Operators take this lid off a rack server without tools to reach its fans and boards. It slides 10 mm to the rear, then lifts. Measured from the front edge of the side walls, it runs from 151.6 mm, where it meets a fixed top plate and rests on that plate's ledge 1 mm below lid level, to the walls' rear end at 650 mm. The walls are 435 mm apart over their outsides. Each has three L-slots, 7.5 mm below lid level, for shoulder pins that stand at 185, 405 and 625 mm when the lid is shut. Two catches hang under the lid at 164 mm either side of the centreline. Each has two 3 mm rivets, 5 mm either side of its middle and 208 mm back, and a 28 x 14 mm button centred at 183 mm. The lid must make electrical contact along both walls, and nothing but the buttons may stand above it. Output is 20,000 a year.

A flat sheet with two folded skirts does the job, so I use 1 mm galvanised steel from a progressive die. Its bare zinc also conducts, which paint would not.

The skirts reach 12 mm down from the top face, enough to carry the pins 7.5 mm down. They stand 0.3 mm clear of the walls so that the lid slides freely. Contact comes from nine dimples on each side, 0.3 mm high and 55 mm apart. The skirts are bent slightly further than they sit, so the dimples press on the walls.

Pins and catches are riveted through 3.1 mm holes, countersunk so that the heads end flush. The two button openings are 29 x 15 mm, which leaves 0.5 mm all round. The front edge stays plain, because the ledge beneath it closes the seam.

The part in FreeCAD (millimetres):

```python
"""Cover."""

import math

import FreeCAD as App
import Part
from FreeCAD import Vector

T = 1  # body sheet, and its inside bend radius
WIDTH, DEPTH, HEIGHT = 437, 650, 43.5
OUTER = WIDTH / 2 - T
SIDES = (-1, 1)
SEAM_Y = 151.6
SKIRT = 12
SKIRT_Z = 36
RIVET_D = 3.1
RIVET_HEAD = 5.1
SINK_ANGLE = 120
COVER_PLAY = 0.3
COVER_PIN_Y = (185, 405, 625)
DIMPLE_D = 2
CATCH_X = 164
CATCH_ROOT_Y = 202
CATCH_BUTTON, CATCH_BUTTON_Y = (14, 28), 183

CATCH_RIVETS = [(s * CATCH_X + dx, CATCH_ROOT_Y + 6) for s in SIDES for dx in (-5, 5)]
COVER_DIMPLES = [160 + 55 * k for k in range(9)]


def rounded_block(half_width, height, radius):
    """A block on the skirts' lower edge, its two long top edges rounded."""
    block = Part.makeBox(
        2 * half_width, length, height, Vector(-half_width, SEAM_Y, HEIGHT - SKIRT)
    )
    top = block.BoundBox.ZMax
    edges = [
        e
        for e in block.Edges
        if e.BoundBox.YLength > length / 2 and e.BoundBox.ZMin > top - 0.01
    ]
    return block.makeFillet(radius, edges)


def upright_slot(x, y, slot_length, width):
    """A slot along y, cut down through the top sheet."""
    r = width / 2
    h = slot_length / 2 - r
    a, b = Vector(x + r, y - h, HEIGHT), Vector(x + r, y + h, HEIGHT)
    c, d = Vector(x - r, y + h, HEIGHT), Vector(x - r, y - h, HEIGHT)
    wire = Part.Wire(
        [
            Part.LineSegment(a, b).toShape(),
            Part.Arc(b, Vector(x, y + h + r, HEIGHT), c).toShape(),
            Part.LineSegment(c, d).toShape(),
            Part.Arc(d, Vector(x, y - h - r, HEIGHT), a).toShape(),
        ]
    )
    return Part.Face(wire).extrude(Vector(0, 0, -T))


def rivet_hole(point, direction):
    """A countersunk rivet hole through the sheet, from its outer face."""
    sink = RIVET_HEAD / 2 / math.tan(math.radians(SINK_ANGLE / 2))
    hole = Part.makeCylinder(RIVET_D / 2, T, point, direction)
    return hole.fuse(Part.makeCone(RIVET_HEAD / 2, 0, sink, point, direction))


inside = OUTER + COVER_PLAY
outside = inside + T
length = DEPTH - SEAM_Y

hollow = rounded_block(inside, SKIRT - T, T)
cover = rounded_block(outside, SKIRT, 2 * T).cut(hollow)

cuts = [
    upright_slot(s * CATCH_X, CATCH_BUTTON_Y, CATCH_BUTTON[1] + 1, CATCH_BUTTON[0] + 1)
    for s in SIDES
]
cuts += [rivet_hole(Vector(x, y, HEIGHT), Vector(0, 0, -1)) for x, y in CATCH_RIVETS]

dimples = []
for s in SIDES:
    inward = Vector(-s, 0, 0)
    cuts += [rivet_hole(Vector(s * outside, y, SKIRT_Z), inward) for y in COVER_PIN_Y]
    # the skirts spring them against the walls and earth the cover
    for y in COVER_DIMPLES:
        dimple = Part.makeCone(
            DIMPLE_D / 2 + COVER_PLAY,
            DIMPLE_D / 2,
            COVER_PLAY,
            Vector(s * inside, y, SKIRT_Z),
            inward,
        )
        dimples.append(dimple)
        cuts.append(dimple.translated(Vector(s * T, 0, 0)))

cover = cover.fuse(dimples).cut(cuts).removeSplitter()

result = cover
Part.show(result)
```
